Inside a track's idler wheel, two 6306 bearings sit with their outer rings against hub shoulders 33.9 mm apart. This part stands between their inner rings, 30 mm in bore, and passes on the clamping force of two M24 axle nuts without loading the balls sideways. Between the shoulders the hub's bore is 64 mm. The axle goes in last, when nobody can see or reach the part: first its M24 thread, then its 30 mm body with a 0.8 mm chamfer. The space is sealed and greased for life. Two go into each of 200 machines a year.

Length matters most. At 34.0 mm the spacer is 0.1 mm longer than the hub's land, so the nuts clamp the inner rings on it and leave the balls free.

The tube section is 40 mm outside and 30.3 mm inside, or 536 mm². That is more than the 353 mm² of an M24 thread, so in C45 the axle's thread would give way first.

A plain tube would drop 12 mm in the hub's 64 mm bore and block the axle. A rib in the middle, 61 mm across and 6 mm wide, limits the drop to 1.5 mm. The bore has a 0.8 mm chamfer at each end, and at that drop the axle's own chamfer still finds its way in and lifts the spacer into line.

It is turned from a slug, as the rib stands well above the body. Zinc plating protects it until the hub is greased and closed.

The model, in build123d:

```python
"""Idler spacer."""

import math
from build123d import *

LEAD_IN = 0.8
CAST_R = 3
IDLER_BEARING = (30, 72, 19)
IDLER_SEAL = (40, 75, 12)
IDLER_BEARING_X = 17
SPACER_RIB_D, SPACER_RIB_W = 61, 6  # the rib holds the spacer in line until the axle is in
TUBE_PLAY = 0.1


def both_ends(half):
    """A contour (r, z) from one end to the other, out of its half at z > 0."""
    return [(r, -z) for r, z in reversed(half)] + half


def half_section(points, rounds=(), radius=CAST_R):
    """The face (r, z) of a round piece, with the corners in rounds filleted."""
    with BuildSketch() as face:
        with BuildLine():
            Polyline(*points, close=True)
        make_face()
        if rounds:
            fillet([v for v in face.vertices() if any(math.dist((v.X, v.Y), p) < 1e-4 for p in rounds)], radius)
    return Plane.XZ * face.sketch


def bore_step(d, floor, mouth, edge=LEAD_IN):
    """A seat in a hub, from its shoulder to its lead-in."""
    return [(d / 2, floor), (d / 2, mouth - math.copysign(edge, mouth - floor)), (d / 2 + edge, mouth)]


SPACER_BORE = bore_step(IDLER_BEARING[0] + 3 * TUBE_PLAY, 0, IDLER_BEARING_X)[1:]
SPACER_SIDE = [(IDLER_SEAL[0] / 2 - 0.5, IDLER_BEARING_X), (IDLER_SEAL[0] / 2, IDLER_BEARING_X - 0.5), (IDLER_SEAL[0] / 2, SPACER_RIB_W / 2),
               (SPACER_RIB_D / 2 - 1, SPACER_RIB_W / 2), (SPACER_RIB_D / 2, SPACER_RIB_W / 2 - 1)]

with BuildPart() as part:
    revolve(half_section(both_ends(SPACER_BORE + SPACER_SIDE)), Axis.Z)

result = part.part
```
